Seal between a robot joint's cast housing and the plastic cap over its electronics.

- The housing is a round drum, 190 mm outside with a 6 mm wall. Its rim is a plane cut, tilted 11° from square.
- The closed cap leaves a gap of about 2 mm along the whole rim. Three screws, 50 mm from the drum's axis, pull it down.
- The cap's edge is 3 mm wide. It is flush with the drum's outside at the rim's low side and, through the cap's draft, 0.7 mm inside it at the high side. Ribs on the cap enter the drum 0.9 mm inside its bore.
- The cap's edge is as moulded, so it is not quite flat.
- Cardboard dust and a wet cloth outside; the target is IP54.
- The cap comes off for service, and the seal should stay on the housing.
- Quantity: 600 a year.

A tilted cut through a round drum is an ellipse, so a round ring would not follow the rim. The gasket's outer axes are 193.1 x 189.6 mm and its inner ones 181.3 x 178 mm. It covers the wall to 0.2 mm from the outside, and it ends level with the bore, clear of the cap's ribs. Its edges are cut square to the sheet, so on the tilted rim they lean toward the low side, by 3 x sin 11° = 0.6 mm over the free thickness. There the foam's top stands up to 0.4 mm out past the drum. At the rim's high side the foam's foot shows about 0.5 mm outside the cap's edge, and nearly all of the edge's 3 mm still bear on the foam.

Soft foam suits a moulded edge and a cap held by only three screws. It must have closed cells: open ones, squeezed by only a third, would soak up water and let it through. The sheet is 3 mm thick and is squeezed to about 2, by a third, which takes up the unevenness of the cap's edge. A hard flat gasket would need more screws round the edge.

It is cut flat from self-adhesive sheet on a steel-rule die, a cheap tool for a plain outline. The adhesive side goes on the housing, so the seal stays there when the cap is lifted.

The model, in CadQuery:

```python
"""Large cap gasket."""

import math
import cadquery as cq


def cos(degrees):
    return math.cos(math.radians(degrees))


GASKET_T = 3  # foam under the cap, free

d = 190
wall = 6
slant = 11  # of the rim under the cap

outer = d / 2 - 0.2
inner = d / 2 - wall

gasket = (
    cq.Workplane("XY")
    .ellipse(outer / cos(slant), outer)
    .ellipse(inner / cos(slant), inner)
    .extrude(GASKET_T)
)

result = gasket
```
